- Four of these per craft, 1,200 a year, join the landing legs to the underside of a spraying quadcopter's frame.
- Above: a welded aluminium beam 40 mm wide with 4 mm corner radii, so 32 mm of its underside is flat.
- Below: a leg of 22 mm tube, leaning 20° outward from upright. Its axis meets the beam's underside on the beam's centre line, and its top is cut to lie flat on the beam.
- The leg must come off for repair.
- Load: 226 N upward at the foot in a 2 g landing. A cross brace lower down holds the legs together, which leaves about 140 N sideways at the socket.
- In flight it holds up the landing gear's own weight.
- Mud, spray chemicals, rinsing.

The leg's top bears directly on the beam, so the socket needn't carry the landing thrust. It steadies the leg sideways and keeps it from dropping out.

A short tube does both. It is 28 mm outside with a 2.9 mm wall, which leaves a 22.2 mm bore: 0.2 mm of play on the leg. Cut at 20°, its end is an oval 29.8 mm long across the beam, which still fits the 32 mm flat and leaves the weld a level seat.

It reaches 45 mm down the axis, about twice the leg's diameter, so that the side force doesn't rock the leg. One 4.5 mm hole goes through both walls, 28 mm down, for an M4 bolt. That leaves nearly 15 mm of tube below it.

6061-T6 welds to the beam and is anodised with the frame. A 2.9 mm wall isn't a stock size, so the pieces come from 28 x 3 mm tube. Each takes a mitred cut, a square cut, a boring from 22 to 22.2 mm and one drilling.

The part in CadQuery (millimetres):

```python
"""Leg socket."""

import math
import cadquery as cq

SPLAY = 20
LEG_SOCKET_D, LEG_SOCKET_WALL, LEG_SOCKET_L, LEG_BOLT = 28, 2.9, 45, 28
CLEAR = {3: 3.4, 4: 4.5, 5: 5.5, 6: 6.6}


def ring(bore, d, height, z=0):
    return cq.Workplane("XY", origin=(0, 0, z)).circle(d / 2).circle(bore / 2).extrude(height)


def leg_tube(d, wall, length):
    """Hangs down Z from a mitre that lies flat under the beam; +X is outward."""
    rise = d * math.tan(math.radians(SPLAY))
    above = (
        cq.Workplane("XZ")
        .polyline([(-d, rise), (d, -rise), (d, 2 * d), (-d, 2 * d)])
        .close()
        .extrude(d, both=True)
    )
    return ring(d - 2 * wall, d, length + d, -length).cut(above).cut(leg_holes(d))


def leg_holes(d):
    return cq.Workplane("YZ", origin=(0, 0, -LEG_BOLT)).circle(CLEAR[4] / 2).extrude(d, both=True)


result = leg_tube(LEG_SOCKET_D, LEG_SOCKET_WALL, LEG_SOCKET_L)
```
